This part fixes a desktop robot arm to a bench and carries its base and electronics. Datum: centre of the top face.

- Bench: M6 threads on a 125 mm square; two 5 mm pins at x = ±48, y = 0, which put the robot back in its taught place.
- On top, four posts with M4 threads at x = ±33.5, y = ±28. They must come off from below.
- Computer: four M2.5 studs at x = ±24.5, y = 17 and −41, reaching 4.5 mm down.
- Port panel: two M3 screws from above at x = −17.75 and 19, y = 35.
- Heat conductor: M3 threads at x = 35 and 43, y = −16; it brings 6 W, and there is no fan.
- Overturning moment up to 60 N·m if the upright arm jams at its elbow: the shoulder drive's 26.4 N·m, 135 mm from its axis, push with 196 N, 308 mm above the plate.
- Flat on the bench; at most 160 mm square; dry rooms.
- 800 a year.

Aluminium takes both jobs, holding the arm and spreading the processor's heat. The plate is 6061, laser-cut to 145 mm square with 3 mm corners, which leaves 10 mm from each bench hole's centre to the edge. The fitted holes are drilled and reamed afterwards, since a laser-cut edge won't locate a pin.

It is 8 mm thick. Strength doesn't ask for that: 60 N·m puts 480 N on each bolt line, and 34.5 mm away at the posts this makes 16.6 N·m, or 11 MPa. The thickness sinks the M4 heads from below with over 5 mm of metal left, and gives the studs full threads. It costs 0.45 kg.

The holes for posts and heat conductor are countersunk underneath, so the plate lies flat. Bench holes are 6.6 mm: the two reamed 5 mm holes do the locating.

The model, in build123d:

```python
"""Mounting plate. The origin is the centre of its underside, 8 mm below the brief's datum; z points up."""

from types import SimpleNamespace as Sizes
from build123d import *

CLEAR = {2: 2.4, 2.5: 2.9, 3: 3.4, 4: 4.5, 6: 6.6}  # clearance holes
SINK = {d: 2.24 * d for d in (3, 4)}  # countersinks for ISO 10642


class Spec(Sizes):
    """A set of named sizes."""
    __hash__, __eq__ = object.__hash__, object.__eq__


PLATE, PLATE_THICK, PLATE_CORNER, BENCH_HOLES = 145, 8, 3, 125
BENCH_DOWEL, BENCH_DOWELS = 5, [(48, 0), (-48, 0)]  # H7; they put the robot back in its taught place
POST_AT = (33.5, 28)
PANEL_SCREW_Y = 35
COMPUTER = (56, 85, 1.5)
COMPUTER_EDGE = 40.5
COMPUTER_HOLES = (49, 58)
NETWORK = Spec(wide=16, high=13.5, deep=21.3, flare=(0, 0), mouths=[(2, 12)], leg=3.2, legs=(5.7, [32.1]), pins=(10, (22.5, 26.5)))  # RJ45
USB = Spec(wide=13.2, high=16, deep=17.5, flare=(0.95, 0.4), mouths=[(1, 6.5), (9.5, 15)], leg=2.3, legs=(6.6, [27, 32.7]), pins=(8.5, (26.6, 30.8)))  # two of type A
PORTS = [(-17.75, NETWORK), (1, USB), (19, USB)]
BRIDGE_Y = -16
BRIDGE_SCREWS = (35, 43)


def corners(x, y):
    return [(x, y), (-x, y), (-x, -y), (x, -y)]


STACK_SPOTS = [(x, COMPUTER_EDGE - COMPUTER[1] + 3.5 + COMPUTER_HOLES[1] / 2 + y) for x, y in corners(COMPUTER_HOLES[0] / 2, COMPUTER_HOLES[1] / 2)]
PANEL_SPOTS = [(x, PANEL_SCREW_Y) for x, _ in PORTS[::2]]  # under the noses of the outer ports, between their legs
BRIDGE_SPOTS = [(x, BRIDGE_Y) for x in BRIDGE_SCREWS]
UP = (Align.CENTER, Align.CENTER, Align.MIN)


def drill(spots, d, z0, z1):
    with Locations(*[(x, y, z0) for x, y in spots]):
        Cylinder(d / 2, z1 - z0, align=UP, mode=Mode.SUBTRACT)


def countersink(spots, d, z, way):
    """A 90 degree countersink in the face at z; way points out of that face."""
    for x, y in spots:
        add(Solid.make_cone(d / 2, 0.5, d / 2 - 0.5, Plane((x, y, z), z_dir=(0, 0, -way))), mode=Mode.SUBTRACT)


def plate_outline():
    with BuildSketch() as outline:
        RectangleRounded(PLATE, PLATE, PLATE_CORNER)
    return outline.sketch


with BuildPart() as plate:
    extrude(plate_outline(), amount=PLATE_THICK)
    drill(corners(BENCH_HOLES / 2, BENCH_HOLES / 2), CLEAR[6], 0, PLATE_THICK)
    drill(corners(*POST_AT), CLEAR[4], 0, PLATE_THICK)
    countersink(corners(*POST_AT), SINK[4], 0, -1)
    drill(STACK_SPOTS, 2.5, 0, PLATE_THICK)
    drill(PANEL_SPOTS, 3, 0, PLATE_THICK)
    drill(BRIDGE_SPOTS, CLEAR[3], 0, PLATE_THICK)
    countersink(BRIDGE_SPOTS, SINK[3], 0, -1)
    drill(BENCH_DOWELS, BENCH_DOWEL, 0, PLATE_THICK)

result = plate.part
```
